At the tail of a racing quadcopter, this piece holds the video aerial. Pilots change aerials by hand, without tools. Sizes in mm from the centre of the deck's upper face; x left, y aft, z up.

- M5 bolts at (±15.25, 61.5) rise 12.3 above the deck; flanged nuts 11.8 across, 6.8 high.
- The deck plate is 4.76 thick and ends at y = 67.5. A notch in its tail, 11 wide and 7 deep, leads into the electronics bay.
- Aerial: head 14 across and 12 high, on a lead with an SMA plug 9.2 over its corners. The plug has to pass down into the bay.
- The aircraft races 40 to 45° nose down, and the aerial should then be near upright.
- A battery reaches y = 55.
- 100 a year, flown outdoors and crashed often.

An aerial that leans 40° aft comes nearly upright at racing pitch, so I tilt the whole cup by that much. Its bore is 14.4 mm across and 14 mm deep; below it, a 10 mm way passes the plug through the floor and the deck's notch.

For a change without tools, a finger in the aft wall snaps over the head. It is 7 mm wide and 2.2 mm thick, and its lip reaches 0.7 mm over a head that rests against the front wall. Bending that far over 12.3 mm strains it by 3 x 2.2 x 0.7 / (2 x 12.3²) = 1.5%, which PA12 bears; how many times is to be tested. Sintering from powder forms the finger and the tilted bore in one piece, without a mould.

A tapered slit runs down the front wall and on through the foot ahead of it. The foot spreads to two ears, cut to 4 mm thick under the nuts, and starts at y = 55.4, just clear of the battery.

The part in CadQuery (millimetres):

```python
"""Aerial mount. A slit cup that leans aft. Plug and lead go down through its floor into the bay, and the aerial's head snaps under a finger's lip."""

import math
import cadquery as cq

LEAD_IN = 0.4
BOLT_X, BOLT_Y = 15.25, 61.5
LAYER_T, PACKING_T = 8, 5
PLATE_W = 44
PLATE_L = 135
BAY_H = PACKING_T + 2 * LAYER_T
FOOT_R, FOOT_EDGE, FOOT_TAIL_R = 6.1, 0.6, 4
SEAT_H, NUT_ROOM_D = 4, 13.2
FOOT_HOLE_D = 5.6
FOOT_BLEND = 1.5  # where the foot meets the cup
NOSE_PLAY = 0.2  # to the deck plate's end: less than the bolts have in the foot, so that a knock from behind goes into the plate
CUP_Y, CUP_Z, CUP_LEAN = 85, 16, 40
CUP_TOP_D, CUP_BASE_D, CUP_L, CUP_EDGE = 20, 17, 30, 0.6
CUP_BORE, CUP_DEPTH = 14.4, 14  # takes an aerial's head of 14 x 12
PLUG_WAY_D = 10  # passes an SMA plug (IEC 61169-15, 9.2 over its corners)
FINGER_W, FINGER_T, FINGER_GAP = 7, 2.2, 1  # a spring in the cup's aft wall
LIP_H, LIP_DEPTH = 1.1, 1.7  # the finger's lip reaches 0.7 over the head, and presses it down and against the front wall
KEEL_DROP = 4  # the cup's floor, behind the deck plate
SADDLE_T = 5
AERIAL_TAIL = (6, 77)  # where the foot runs into the cup
SLIT_TOP, SLIT_FOOT, SLIT_TAPER_L = 2.8, 0.8, 22


def polar(start, angle, along, across=0):
    """The point that lies along a heading from start, and across it to the left."""
    c, s = math.cos(math.radians(angle)), math.sin(math.radians(angle))
    return (start[0] + along * c - across * s, start[1] + along * s + across * c)


def meet(a, heading_a, b, heading_b):
    """Where the lines through a and b cross."""
    dx, dy = polar((0, 0), heading_b, 1)
    run = ((b[0] - a[0]) * dy - (b[1] - a[1]) * dx) / math.sin(math.radians(heading_b - heading_a))
    return polar(a, heading_a, run)


def about_y(half):
    """The corners on the +x side, and then their mirror images."""
    return half + [(-x, y) for x, y in reversed(half)]


BOLT = (BOLT_X, BOLT_Y)
CUP = cq.Plane(origin=(0, CUP_Y, CUP_Z), xDir=(1, 0, 0), normal=(0, *polar((0, 0), 90 - CUP_LEAN, 1)))


def mount_foot(tail, thickness):
    """An ear round each main bolt of the tail end, drawn out toward that end."""
    to_ear = math.degrees(math.atan2(BOLT_Y - tail[1], BOLT_X - tail[0]) + math.asin(FOOT_R / math.dist(BOLT, tail)))
    half = [meet(tail, to_ear, (0, BOLT_Y - FOOT_R), 0), tail]
    return (
        cq.Workplane("XY")
        .polyline(about_y(half))
        .close()
        .extrude(thickness)
        .edges("|Z and <Y")
        .fillet(FOOT_R)
        .edges("|Z and >Y")
        .fillet(FOOT_TAIL_R)
        .faces(">Z")
        .edges()
        .fillet(FOOT_EDGE)
    )


def nut_seats():
    """What a mount's foot leaves free for its two bolts, the nuts and their socket."""
    hole_r, room_r = FOOT_HOLE_D / 2, NUT_ROOM_D / 2
    profile = [
        (0, 0),
        (hole_r + LEAD_IN, 0),
        (hole_r, LEAD_IN),
        (hole_r, SEAT_H),
        (room_r, SEAT_H),
        (room_r, SEAT_H + BAY_H),
        (0, SEAT_H + BAY_H),
    ]
    room = cq.Workplane("XZ").polyline(profile).close().revolve(360, (0, 0), (0, 1))
    return room.translate((-BOLT_X, BOLT_Y, 0)).union(room.translate((BOLT_X, BOLT_Y, 0)))


def plate_room():
    """What a mount leaves free under the deck, for the end of the deck plate."""
    y = (PLATE_L - PLATE_W) / 2 + NOSE_PLAY
    return cq.Workplane("XY", origin=(0, y, 0)).rect(PLATE_W, PLATE_W).extrude(-PLATE_W)


slit = [(SLIT_FOOT / 2, -2 * CUP_L), (SLIT_FOOT / 2, -SLIT_TAPER_L), (SLIT_TOP / 2, 0)]
face, back, root = CUP_BORE / 2, CUP_BORE / 2 + FINGER_T, -CUP_DEPTH - FINGER_T
finger = [(face, root), (back, root), (back, 0), (face, 0), (face - LIP_H, -LIP_DEPTH), (face, -LIP_DEPTH - LIP_H)]

# the cup on its foot
cup = cq.Solid.makeCone(CUP_BASE_D / 2, CUP_TOP_D / 2, CUP_L, cq.Vector(0, 0, -CUP_L)).moved(CUP.location)
mount = cq.Workplane(obj=cup).union(mount_foot(AERIAL_TAIL, SADDLE_T))
mount = (
    mount.edges()
    .filter(lambda e: e.geomType() not in ("LINE", "CIRCLE") and FOOT_EDGE < e.Center().z < BAY_H)
    .fillet(FOOT_BLEND)
)

# the bore and the plug's way
mount = mount.cut(cq.Workplane(CUP).circle(CUP_BORE / 2).extrude(-CUP_DEPTH))
mount = mount.cut(cq.Workplane(CUP).circle(PLUG_WAY_D / 2).extrude(-CUP_L))
mount = mount.faces(cq.selectors.NearestToPointSelector(CUP.origin.toTuple())).edges().fillet(CUP_EDGE)

# room below and for the bolts
below = cq.Workplane("XY", origin=(0, CUP_Y, -KEEL_DROP)).rect(4 * CUP_L, 4 * CUP_L).extrude(-CUP_L)
mount = mount.cut(below).cut(plate_room()).cut(nut_seats())

# the slit in the front wall
slit_plane = cq.Plane(origin=CUP.origin, xDir=CUP.xDir, normal=-CUP.yDir)
mount = mount.cut(cq.Workplane(slit_plane).polyline(about_y(slit)).close().extrude(CUP_L))

# the finger in the aft wall
mount = mount.cut(
    cq.Workplane(CUP)
    .workplane(offset=-CUP_DEPTH)
    .box(FINGER_W + 2 * FINGER_GAP, CUP_TOP_D, CUP_DEPTH, centered=(True, False, False))
)
finger_plane = cq.Plane(origin=CUP.origin, xDir=CUP.yDir, normal=CUP.xDir)
mount = mount.union(cq.Workplane(finger_plane).polyline(finger).close().extrude(FINGER_W / 2, both=True))

result = mount
```
